- Job: a cross frame in the body of an unmanned aircraft. It holds the thin shells in shape and stops the fuel tank from sliding forward.
- Datum: centre line and ground level. The shells' inside here is about 218 mm wide and reaches from 254 to 522 mm.
- Two lengthwise webs, 3 mm thick, stand with their outer faces 58 mm from the centre line and end at 360 mm. The payload space between them must stay open up to there.
- The tank's end bears through a foam pad 30 wide, 40 high, centred at 398 mm.
- A 6 mm batten runs along the crown, 8 mm deep.
- Leads pass 11 mm either side of centre at 493 mm (15 x 8 mm each), at 74 mm out on both sides, 338 mm up, and on the right side also at 72 mm out, 422 mm up.
- Load: full tank, 8 kg, pushing forward at 1 g: 80 N.
- Petrol may drip on it. 30 a year.

The frame has to be stiff in its plane, light, and easy to glue to shells and webs. I laser-cut it from 4 mm birch plywood and seal it against fuel.

The payload space makes it an arch. Its feet stand astride the webs, with 0.08 mm a side for glue, and an 11.5 mm bar crosses above the opening. The tank pushes at mid-height, where a plain arch would have nothing, so a post 34 mm wide stands behind the 30 mm pad and ties that bar to the one above.

Everything else is windows: one over the post, one on each side of it, and one in each flank, through which the outer leads run. They leave an 11 mm rim along the shell for gluing. Two rounded holes of 15 x 8 mm take the upper leads, and a notch in the crown lets the batten through.

The model, in OpenSCAD:

```openscad
// Front tank frame. An arch over the payload, with a post for the tank's pad.

$fn = 96;

BOND = 0.12;  // glue line between a skin and its frame or rib
PLAY = 0.15;  // of a tab in its slot
THIN_PLY = 3;
PLY = 4;
THICK_PLY = 6;
POD = [  // x, keel, widest line, crown, half width
    [-495, 279, 308, 480, 28], [-440, 274, 322, 486, 42], [-385, 271, 342, 492, 61],
    [-300, 268, 366, 504, 87], [-150, 264, 384, 516, 105], [50, 259, 388, 520, 110],
    [300, 253, 389, 523, 110], [520, 253, 384, 515, 106], [700, 260, 380, 500, 97],
    [850, 276, 378, 480, 83], [970, 292, 375, 459, 68], [1070, 318, 374, 430, 47],
    [1095, 326, 374, 421, 40]];
NACELLE = [  // x, widest line, crown, half width
    [-495, 606, 636, 30], [-460, 606, 651, 43], [-385, 604, 665, 56], [-280, 598, 667, 63],
    [-150, 584, 651, 66], [-60, 560, 626, 68], [20, 524, 592, 70], [100, 484, 553, 70],
    [180, 450, 522, 66], [300, 410, 470, 42], [440, 390, 440, 24]];
FULLNESS = 2.2;
BLEND = 0.65;
PYLON_FOOT = 310;
POD_WALL = 0.8;
TANK_FRAME = 274;
WEB_Y = 56.5;
SIDE_WEB_TOP = 360;
SEAM_BATTEN = 9;
FRAME_RIM = 11;
DUCT = [11, 493];  // for the leads, over the tank
DUCT_SIZE = [15, 8];
TANK_PAD = [30, 40, 6];
TANK_PAD_Z = 398;
CURVE_STEPS = 12;  // facets between two points of the contour

// From a to b, leaving at the rate p and arriving at the rate q.
function hermite(a, b, p, q, t) =
    (1 + 2 * t) * (1 - t) * (1 - t) * a + t * (1 - t) * (1 - t) * p
    + t * t * (3 - 2 * t) * b + t * t * (t - 1) * q;

function rate(rows, k) = (rows[k + 1] - rows[k]) / (rows[k + 1][0] - rows[k][0]);

function row_slope(rows, k) =
    k == 0 ? rate(rows, 0)
    : k == len(rows) - 1 ? rate(rows, k - 1)
    : let (a = rate(rows, k - 1), b = rate(rows, k))
      [for (i = [0 : len(a) - 1]) a[i] * b[i] > 0 ? 2 * a[i] * b[i] / (a[i] + b[i]) : 0];

// The row at x, on curves through the rows that never overshoot them.
function row_at(rows, x) =
    let (
        k = max([for (i = [0 : len(rows) - 2]) if (rows[i][0] <= x) i]),
        h = rows[k + 1][0] - rows[k][0],
        row = hermite(rows[k], rows[k + 1], h * row_slope(rows, k), h * row_slope(rows, k + 1),
                      (x - rows[k][0]) / h)
    )
    [for (i = [1 : len(row) - 1]) row[i]];

// Pod and nacelle at x, each as low, widest line, top and half width.
function ovals_at(x) = [row_at(POD, x), concat([PYLON_FOOT], row_at(NACELLE, x))];

function oval(o, z) =
    let (low = o[0], mid = o[1], top = o[2], half = o[3])
    pow(half, FULLNESS) * (1 - pow(abs((z - mid) / (z > mid ? top - mid : mid - low)), FULLNESS));

// Half the width by height: the ovals of pod and nacelle, blended.
function breadth(ovals, z) =
    let (
        reach = pow(BLEND * ovals[0][3], FULLNESS),
        a = oval(ovals[0], z),
        b = oval(ovals[1], z),
        blend = pow(max(reach - abs(a - b), 0), 2) / (4 * reach)
    )
    pow(max(max(a, b) + blend, 0), 1 / FULLNESS);

function bisected(ovals, inside, outside, steps = 40) =
    steps == 0 ? outside
    : let (middle = (inside + outside) / 2)
      breadth(ovals, middle) > 0
          ? bisected(ovals, middle, outside, steps - 1)
          : bisected(ovals, inside, middle, steps - 1);

// The height at which the hull ends, below (toward = -1) or above (1) its widest line.
function hull_edge(ovals, toward) =
    bisected(ovals, ovals[0][1], ovals[0][1] + 400 * toward);

// 25 points round the left side, from keel to crown.
function contour(x) =
    let (
        ovals = ovals_at(x),
        keel = hull_edge(ovals, -1),
        crown = hull_edge(ovals, 1),
        fine = [for (k = [0 : 360])
            let (z = keel + (crown - keel) * (1 - cos(k / 2)) / 2) [breadth(ovals, z), z]],
        run = [for (i = 0, s = 0; i <= 360;
                    s = s + (i < 360 ? norm(fine[i + 1] - fine[i]) : 0), i = i + 1) s],
        across = [for (i = [0 : 360]) [run[i], fine[i][0]]],
        up = [for (i = [0 : 360]) [run[i], fine[i][1]]]
    )
    [for (k = [0 : 24])
        let (s = run[360] * (k / 24 - sin(15 * k) / 16)) [lookup(s, across), lookup(s, up)]];

// The contour, inset square to the skin, and further where a frame of that thickness would touch it.
function hull_points(x, inset = 0, thickness = 0) =
    let (points = contour(x), ahead = contour(x + 2), behind = contour(x - 2))
    [for (k = [0 : 24])
        let (
            chord = k == 0 ? [1, 0] : k == 24 ? [-1, 0] : points[k + 1] - points[k - 1],
            run = chord / norm(chord),
            inward = [-run[1], run[0]],
            slope = abs((ahead[k] - behind[k]) * inward) / 4
        )
        points[k] + inward * (inset * norm([1, slope]) + slope * thickness / 2)];

// The rates at the points of a smooth cubic spline, from those at its ends.
function spline_slopes(points, first, last, c = 0, k = 0) =
    let (
        next = 1 / (4 - c),
        rest = k == len(points) - 2
            ? [last]
            : spline_slopes(points, (3 * (points[k + 2] - points[k]) - first) * next, last, next, k + 1)
    )
    concat([first - c * rest[0]], rest);

function hull_curve(points) =
    let (
        n = len(points) - 1,
        slopes = spline_slopes(points,
            [1, 0.02] * norm(points[1] - points[0]) * 0.95,
            [-1, 0.02] * norm(points[n] - points[n - 1]) * 0.95)
    )
    concat(
        [for (k = [0 : n - 1], j = [0 : CURVE_STEPS - 1])
            hermite(points[k], points[k + 1], slopes[k], slopes[k + 1], j / CURVE_STEPS)],
        [points[n]]);

module frame_outline(x, thickness, gap = BOND) {
    left = hull_curve(hull_points(x, POD_WALL + gap, thickness));
    polygon(concat(left, [for (i = [len(left) - 2 : -1 : 1]) [-left[i][0], left[i][1]]]));
}

module oblong(x0, x1, y0, y1, radius) {
    offset(r = radius) offset(delta = -radius)
        translate([x0, y0]) square([x1 - x0, y1 - y0]);
}

// Lightening holes, which leave a rim along the skin.
module frame_windows(x) {
    inside = WEB_Y - 2;
    outside = WEB_Y + 9;
    post = TANK_PAD[0] / 2 + 2;
    intersection() {
        frame_outline(x, 0, FRAME_RIM);
        union() {
            oblong(-inside, inside, TANK_PAD_Z + 32, DUCT[1] - 12, 8);
            for (side = [0, 1]) mirror([side, 0]) {
                oblong(post, inside, SIDE_WEB_TOP + 12, TANK_PAD_Z + 22, 8);
                oblong(outside, 150, 200, 600, 8);
            }
        }
    }
}

// A slot for a tab of that size.
module slot(centre, width, height) {
    translate(centre) square([width + PLAY, height + PLAY], center = true);
}

module ducts() {
    for (side = [-1, 1])
        translate([side * DUCT[0], DUCT[1]])
            oblong(-DUCT_SIZE[0] / 2, DUCT_SIZE[0] / 2, -DUCT_SIZE[1] / 2, DUCT_SIZE[1] / 2, 3);
}

// A frame stands astride the side webs, and leaves the bay between them open.
module payload_room() {
    outside = WEB_Y + (THIN_PLY + PLAY) / 2;
    translate([-outside, 200]) square([2 * outside, SIDE_WEB_TOP + 0.5 - 200]);
}

linear_extrude(height = PLY, center = true)
    difference() {
        frame_outline(TANK_FRAME, PLY);
        ducts();
        payload_room();
        slot([0, hull_edge(ovals_at(TANK_FRAME), 1)], THICK_PLY, 2 * SEAM_BATTEN + 1);
        frame_windows(TANK_FRAME);
    }
```
